A toy quadcopter needs an outer body that makes it look like a small spaceship. Coordinates in mm: origin between the four rotors, z from the floor, nose toward -y.

- It rests on the hull's rim at z = 31.5, half width 8.2 at y = -62.5, 13 at -52.5 and 17.5 at -35.
- Two hull bosses with tops at z = 35.5, at (±13, -42), take 1.4 x 5 screws.
- Aft of y = -28 it lies over a deck whose top is at z = 37, and stays joined to it.
- A cockpit stands on its roof, with 2 mm pegs at (0, -44) and (0, -18).
- Two engine cowls on the deck, from y = -2 to 36 and out to x = ±16.5, stay uncovered.
- Propellers of radius 65.5 turn about (±78, ±78), from z = 43.5 up.
- A 2.4 GHz aerial lies inside the nose.
- Overall height at most 60. 100,000 a year.

The aerial rules out metal, and the look asks for coloured facets, so this is red ABS, injection moulded with 1.1 mm walls. The body is drawn through straight-edged sections, which gives flat-looking faces and lets the core draw straight down.

In front it covers the hull's rim. Aft it splits into two horns around an open bay for the cowls. The horns reach under the propellers only near their ends, where they are no higher than about z = 37, so more than 6 mm stays free below the blades.

The two screws stand in wells beside the cockpit. Each well ends in a 1 mm floor that rests on the hull's boss at z = 35.5. The rear is trimmed to the deck's outline with 0.1 mm for glue. Two 2.3 mm holes take the cockpit's pegs, and a 14 × 19 mm window lies hidden between them.

The model, in build123d:

```python
"""Shell."""

import math
from build123d import *

WALL, COVER_WALL = 1.0, 1.1
DRAFT = 1.0
GAP = 0.2  # between mouldings that lie side by side
CLEAR_D = 1.7
WELL_D = 3.2
PEG_HOLE_D = 2.3
BOOM_W = 3
BOOM_Z = 29
SOCKET_W = BOOM_W + 2 * WALL
SOCKET_TOP = BOOM_Z + SOCKET_W / 2
HULL_TOP = SOCKET_TOP
NOSE_SCREW, NOSE_SCREW_Z = (13, -42), 36.5
DECK_Z, DECK_SKIRT = 37, 0.8
DECK_FOOT = [(15, -26.5), (22.2, -28.5), (21.5, -22), (28, 12), (30.5, 18), (29.5, 21), (20, 24.5), (4, 26)]
DECK_TOP = [(15, -22.5), (21.5, -25.5), (21.2, -22), (27.7, 12), (26.5, 14.5), (23.5, 16), (19, 22.5), (4, 24.5)]
SHELL = [(-64.5, 7, 34, 8, 33, 8.5), (-61.5, 7.2, 37.5, 9.4, 34.5, 9.9), (-52.5, 6.2, 42, 12.2, 35.5, 13.5), (-47.5, 9.5, 43, 14.5, 36, 15.5),
         (-35, 11, 44.5, 17, 36.5, 18.5), (-23, 12.2, 45.5, 15, 38, 15.5), (-11, 6.5, 52, 16, 42.5, 18.5), (-4, 10, 50.5, 17.5, 43, 20.5),
         (9, 14, 44, 20.5, 41, 23), (15.5, 16, 42, 22.5, 39.5, 25), (23, 19, 39, 28.5, 36.5, 30.5), (29.5, 25, 37, 32, 35, 33), (33, 29, 34.4, 31, 34, 31.5)]
BODY_TOP = 54.3
BAY = [(11.5, -4), (15, 9), (20, 24), (30, 33.5), (30, 40)]  # the opening between the horns
SHELL_WINDOW = (14, 19, -31)  # width, length, y
COCKPIT_PEG_Y = (-44, -18)


def tan(degrees):
    return math.tan(math.radians(degrees))


def both_sides(half):
    """A closed outline from its right half, which is listed anticlockwise."""
    return [*half, *[(-x, y) for x, y in reversed(half)]]


def pair(point):
    return [point, (-point[0], point[1])]


def inset(corners, by):
    """An anticlockwise outline with each side moved inward."""
    moved = []
    for before, here, after in zip([corners[-1], *corners], corners, [*corners[1:], corners[0]]):
        a, b = [Vector(p[1] - q[1], q[0] - p[0]).normalized() for p, q in ((before, here), (here, after))]
        point = Vector(here) + (a + b) * (by / (1 + a.dot(b)))
        moved.append((point.X, point.Y))
    return moved


def skin(sections, ruled=True):
    """A loft through closed outlines in space."""
    return Solid.make_loft([Wire.make_polygon(corners) for corners in sections], ruled)


def block(foot, z0, top, z1):
    """A drafted block from one outline in plan to another."""
    return skin([[(x, y, z) for x, y in outline] for outline, z in ((foot, z0), (top, z1))])


def arch(y, half, base, wall=0.0):
    """A symmetric section at y that stands on base. With a wall it is the room inside, open toward the base."""
    way = 1 if half[-1][1] > base else -1
    outline = both_sides([(x, (z - base) * way) for x, z in half])
    room = inset(outline, wall)
    for k in (0, -1):
        room[k] = (room[k][0], -wall)
    return [(x, y, base + h * way) for x, h in room]


def between(rows, y):
    """The row at y, on the straight line between its neighbours."""
    a, b = next((a, b) for a, b in zip(rows, rows[1:]) if y <= b[0])
    return tuple(p + (q - p) * (y - a[0]) / (b[0] - a[0]) for p, q in zip(a, b))


def shortened(rows, front, rear):
    """The same rows with both ends drawn in."""
    y0, y1 = rows[0][0] + front, rows[-1][0] - rear
    return [between(rows, y0), *[row for row in rows if y0 < row[0] < y1], between(rows, y1)]


def post(d, z0, z1, draft=DRAFT):
    """A round boss or pin, d across at z0, that tapers toward z1."""
    way = 1 if z1 > z0 else -1
    return Solid.make_cone(d / 2, d / 2 - abs(z1 - z0) * tan(draft), abs(z1 - z0), Plane((0, 0, z0), z_dir=(0, 0, way)))


def deck_body(wall=0.0):
    foot, top = [inset(both_sides(outline), wall) for outline in (DECK_FOOT, DECK_TOP)]
    levels = [(foot, HULL_TOP), (inset(foot, 0.02), HULL_TOP + DECK_SKIRT - wall / 2), (top, DECK_Z - wall)]
    return skin([[(x, y, z) for x, y in outline] for outline, z in levels])


def shell_body(wall=0.0):
    rows = shortened(SHELL, 2 * wall, 3.5 * wall)
    return skin([arch(y, [(rim, HULL_TOP), (x2, z2), (x1, z1)], HULL_TOP, wall) for y, x1, z1, x2, z2, rim in rows])


def bay(grown=0.0):
    outline = inset(both_sides(BAY), -grown)
    return block(inset(outline, 0.4), HULL_TOP - 2, inset(outline, -0.2), BODY_TOP)


with BuildPart() as shell:
    add(shell_body())
    add(bay(), mode=Mode.SUBTRACT)
    add(shell_body(COVER_WALL) - bay(COVER_WALL), mode=Mode.SUBTRACT)
    add(deck_body(-GAP / 2), mode=Mode.SUBTRACT)
    # two screws in wells beside the cockpit
    for x, y in pair(NOSE_SCREW):
        add(Pos(x, y) * post(WELL_D + 2.6 * WALL, BODY_TOP - 10, NOSE_SCREW_Z - WALL) & shell_body(WALL / 2))
    with Locations(*pair(NOSE_SCREW)):
        add(post(WELL_D + 0.3, BODY_TOP - 10, NOSE_SCREW_Z), mode=Mode.SUBTRACT)
        add(post(CLEAR_D, NOSE_SCREW_Z, NOSE_SCREW_Z - WALL), mode=Mode.SUBTRACT)
    with BuildSketch(Plane.XY.offset(DECK_Z + 1)):
        with Locations((0, SHELL_WINDOW[2])):
            RectangleRounded(*SHELL_WINDOW[:2], 2)
        with Locations(*[(0, y) for y in COCKPIT_PEG_Y]):
            Circle(PEG_HOLE_D / 2)
    extrude(amount=20, mode=Mode.SUBTRACT)

result = shell.part
```
